At each end of a delivery cart's frame, three cross members hold the left and right sides apart. Each spans the clear 204 mm between flat faces of 30 mm square steel tubes with 1.5 mm walls, at 15, 161 and 312 mm above the frame's underside, and the outer faces of all three must lie flush with the frame's upright corner tubes, as a sheet panel lies across them and is sealed to the upper two. In a bend the goods push the top of a frame end sideways with up to 300 N; the joined frame goes through an oven at about 200 °C before it works outdoors, and 600 members are needed a year.

The sideways push bends the corners between the upper two members, which are 151 mm apart: 300 / 2 x 151 / 2 = 11 Nm. A 30 x 30 x 1.5 mm tube has a section modulus of 1,460 mm³, so it sees 8 MPa. Strength therefore doesn't choose the section. The flush face does, and equal walls are easy to weld to each other. I take the same S235 tube as the neighbours, sawn square to 204 mm, so that one length serves all three heights.

Welding closes both ends. Air trapped at 20 °C would rise to 473 / 293 = 1.6 times its pressure in the oven and could blow through a weld or the fresh coat. One 4 mm hole at mid-length lets it out. It goes through one wall only, which is turned to the inside of the frame, away from the panel's sealant. A 0.5 mm chamfer breaks its edge.

The model, in build123d:

```python
"""End tube, drawn about its own middle: Z runs along it, across the frame, and +X faces the panel."""

from build123d import *

LEAD_IN = 0.5
TUBE, TUBE_WALL, TUBE_R = 30, 1.5, 3
FRAME_Y = 132  # outer faces
INNER_Y = FRAME_Y - TUBE
VENT_D = 4
X = Vector(1, 0, 0)
Z = Vector(0, 0, 1)
CENTRE = [(0, 0)]
STANDING = (Align.CENTER, Align.CENTER, Align.MIN)


def about(size, middle=0):
    return middle - size / 2, middle + size / 2


def pad(x, y, z, radius, plane=Plane.XY, mode=Mode.ADD):
    with BuildSketch(plane.offset(z[0]), mode=Mode.PRIVATE) as outline:
        with Locations((sum(x) / 2, sum(y) / 2)):
            RectangleRounded(x[1] - x[0], y[1] - y[0], radius)
    extrude(outline.sketch, z[1] - z[0], dir=plane.z_dir, mode=mode)


def boss(d, z, at=CENTRE, plane=Plane.XY, mode=Mode.ADD):
    with Locations(plane.offset(min(z))), Locations(*at):
        Cylinder(d / 2, abs(z[1] - z[0]), align=STANDING, mode=mode)


def holes(d, z, at=CENTRE, plane=Plane.XY):
    boss(d, z, at, plane, Mode.SUBTRACT)


def sink(d, z, at=CENTRE, plane=Plane.XY, size=LEAD_IN, below=False):
    """A chamfer at the mouth of holes that open at z."""
    radii = (d / 2 + size, d / 2) if below else (d / 2, d / 2 + size)
    with Locations(plane.offset(z if below else z - size)), Locations(*at):
        Cone(*radii, size, align=STANDING, mode=Mode.SUBTRACT)


def tube(z):
    pad(about(TUBE), about(TUBE), z, TUBE_R)
    pad(about(TUBE - 2 * TUBE_WALL), about(TUBE - 2 * TUBE_WALL), z, TUBE_R - TUBE_WALL, mode=Mode.SUBTRACT)


def wall_holes(d, wall, stations):
    for z in stations:
        holes(d, (TUBE / 2 - 2 * TUBE_WALL, TUBE / 2), plane=Plane((0, 0, z), Z, wall))
        sink(d, TUBE / 2, plane=Plane((0, 0, z), Z, wall))


with BuildPart() as cross:
    tube(about(2 * INNER_Y))
    wall_holes(VENT_D, -X, [0])

result = cross.part
```
